Stacked array loudspeakers hinge on pins at their front corners. At the rear, a link from the cabinet below is pinned between two upright supports to set the angle. This is the right-hand support.

Datum: cabinet centre line, outer face of the back, mid-height.

- Hinge axis: 530 mm forward, 134 mm down. The lower link's end stays 575 mm from it, 6 degrees above horizontal when the cabinet is level.
- Angles wanted: 0 to 10 degrees tipped back, steps of 2 degrees or less.
- The cabinet's own link, 146 mm between centres, pivots on an M6 screw 43 mm rearward, 80 mm up. Unused, it is pinned 72 mm rearward, 63 mm down.
- Links are 8 mm thick with 1 mm shims; pins are 8 mm with 20 mm grip across both supports.
- M6 nuts 32 mm to the right, at −30 and +60 mm. A connector panel begins at 50 mm.
- 1.4 kN push or pull, shared by two supports. Outdoors; 1,200 a year.

Each wanted angle needs its own hole on a 575 mm arc about the hinge. Seven holes give 0, 1.5, 3, 4.5, 6, 8 and 10 degrees. At 1.5 degrees they lie 15 mm apart, which leaves almost 7 mm of steel between 8.2 mm holes; half-degree steps would run into each other.

The part is an angle bent from 4 mm S235. Half of 1.4 kN on an 8 x 4 mm bearing is 22 MPa, so this is ample. It is laser-cut, bent, and then drilled and reamed, so the pin holes line up with the opposite support, then zinc plated, and powder coated with the pin and pivot holes plugged. A coat of 0.06 to 0.1 mm would narrow them by 0.12 to 0.2 mm, and an 8 mm pin has only 0.2 mm of play in its hole. The zinc, about 0.01 mm thick, protects the plugged holes from rust outdoors and narrows them by only 0.02 mm.

The cheek is 85 mm deep, to hold the stowed link's pin with 13 mm from hole centre to edge, and 179 mm high. Its inner face is 5.5 mm off centre: half a link, a shim and 0.5 mm of play. The pair is then 19 mm wide, within the pin's grip.

The foot ends 45.5 mm from centre, clear of the connector panel. The rear corners are rounded to 6 mm for hands and cables.

The part in CadQuery (millimetres):

```python
"""Spine right."""

from math import cos, dist, radians, sin, sqrt
import cadquery as cq

EL_PITCH = 300
EL_DEEP = 545
POST_DEEP = 30
PIN_HOLE = 8.2
PIN_Y, PIN_IN = POST_DEEP / 2, 16  # the pins lie PIN_IN off the joint between two cabinets
BOLT_HOLE = 6.2
SPLAYS = (0, 1.5, 3, 4.5, 6, 8, 10)
SPLAY_R, SPLAY_FROM = 575, 6  # the holes lie on an arc about the front pins
LINK_T = 8
LINK_PLAY = 0.5
SHIM_T = 1
CHEEK_T, CHEEK_FLANGE, SPINE_X = 4, 40, 32
EL_SPINE = dict(back=EL_DEEP, deep=85, ends=(-87, 92), bolts=(-30, 60), pivot=(588, 80))
STOW_Y = 617  # an element's link is stowed behind the one that comes from below
CHEEK_X = LINK_T / 2 + LINK_PLAY + SHIM_T


def polar(r, angle):
    return r * cos(radians(angle)), r * sin(radians(angle))


def splay_hole(angle):
    y, z = polar(SPLAY_R, SPLAY_FROM + angle)
    return PIN_Y + y, PIN_IN - EL_PITCH / 2 + z


EL_LINK_UP = (splay_hole(0)[0], splay_hole(0)[1] + EL_PITCH)
EL_LINK = dist(EL_SPINE["pivot"], EL_LINK_UP)
EL_LINK_STOWED = (STOW_Y, EL_SPINE["pivot"][1] - sqrt(EL_LINK ** 2 - (STOW_Y - EL_SPINE["pivot"][0]) ** 2))
EL_SPINE["pins"] = [*map(splay_hole, SPLAYS), EL_LINK_STOWED]


def angle_section(t, radius, long, short):
    """Section of a bent angle: outer corner on the origin, legs along +x and +y."""
    return (
        cq.Sketch()
        .polygon([(0, 0), (long, 0), (long, t), (t, t), (t, short), (0, short), (0, 0)])
        .vertices(cq.selectors.NearestToPointSelector((t, t, 0)))
        .fillet(radius)
        .reset()
        .vertices(cq.selectors.NearestToPointSelector((0, 0, 0)))
        .fillet(radius + t)
        .reset()
    )


spine = EL_SPINE

low, high = spine["ends"]
part = (
    cq.Workplane("XY", origin=(CHEEK_X, 0, low))
    .placeSketch(angle_section(CHEEK_T, CHEEK_T, CHEEK_FLANGE, spine["deep"]))
    .extrude(high - low)
    .edges("|X and >Y")
    .fillet(6)
)
for d, places in ((PIN_HOLE, spine["pins"]), (BOLT_HOLE, [spine["pivot"]])):
    part = part.cut(
        cq.Workplane("YZ", origin=(CHEEK_X, 0, 0))
        .pushPoints([(y - spine["back"], z) for y, z in places])
        .circle(d / 2)
        .extrude(CHEEK_T)
    )
part = part.cut(
    cq.Workplane("XZ")
    .pushPoints([(SPINE_X, z) for z in spine["bolts"]])
    .circle(3.3)
    .extrude(-CHEEK_T)
)

result = part
```
